- Stops the outlet reed of an air pump from bending too far when air blows it open.
- Datum: the axis of the M3 screw that holds reed and plate on the valve seat. Its head is 5.7 mm across.
- Reed: spring steel 0.076 mm thick and 10 mm wide, reaching 24 mm from the datum. It covers a slot 12 × 3 mm that starts at 10 mm.
- The seat is a recess 0.3 mm deep and 11.1 mm wide with fully round ends. One end is centred on the datum.
- Free height above the seat: 13.8 mm.
- The air jet presses with about 6.5 kg/m³ × 34 mm² × (53 m/s)² = 0.6 N.
- The air may be damp. The valve opens 1,575 times a minute, or 470 million times in 5,000 hours.
- 10,000 a year.

The plate lies on the reed under the same screw and follows its outline, 29 × 10 mm, so it backs the reed over its whole length. Five millimetres from the screw it bends up by 6°, and its tip stands 2.0 mm above the closed reed.

That lift suits both air and reed. The opening round the slot is about 2 × 12 × 1.16 + 3 × 1.8 = 33 mm², close to the slot's own 34 mm². Bent that far as a 19 mm cantilever, the reed sees 3 × 190,000 × 0.076 × 2.0 / (2 × 19²) = 120 MPa, low for spring steel.

It is stamped from 0.61 mm stainless 304, which stands damp air, then bent and tumbled so that no burr scores the reed. The jet's 0.6 N, 11 mm from the bend, causes only about 11 MPa. Corners of 4 mm radius fit inside the round end of the recess.

The part in CadQuery (millimetres):

```python
"""Outlet backing plate. Its raised end stops the reed."""

import cadquery as cq

VALVE_R = 19
REED_W = 10
REED_CORNER = 4
REED_HOLE = 3.2
KEEPER_T = 0.61
REED_LIFT = 6


def valve_strip(reach):
    """Reeds and their backing plates, about the screw."""
    return (
        cq.Sketch()
        .push([(reach / 2, 0)])
        .rect(reach + REED_W, REED_W)
        .reset()
        .vertices()
        .fillet(REED_CORNER)
        .reset()
        .circle(REED_HOLE / 2, mode="s")
    )


root = REED_W / 2
flat = cq.Workplane("XY").placeSketch(valve_strip(VALVE_R)).extrude(KEEPER_T)
beyond_root = cq.Workplane("XY", origin=(root + VALVE_R, 0, 0)).box(
    2 * VALVE_R, 2 * REED_W, 4 * KEEPER_T
)
bend = (
    cq.Workplane("YZ", origin=(root, 0, 2 * KEEPER_T))
    .moveTo(0, -1.5 * KEEPER_T)
    .rect(REED_W, KEEPER_T)
    .revolve(REED_LIFT, (0, 0), (-1, 0))
)
raised = flat.intersect(beyond_root).rotate(
    (root, 0, 2 * KEEPER_T), (root, -1, 2 * KEEPER_T), REED_LIFT
)
plate = flat.cut(beyond_root).union(bend).union(raised)

result = plate
```
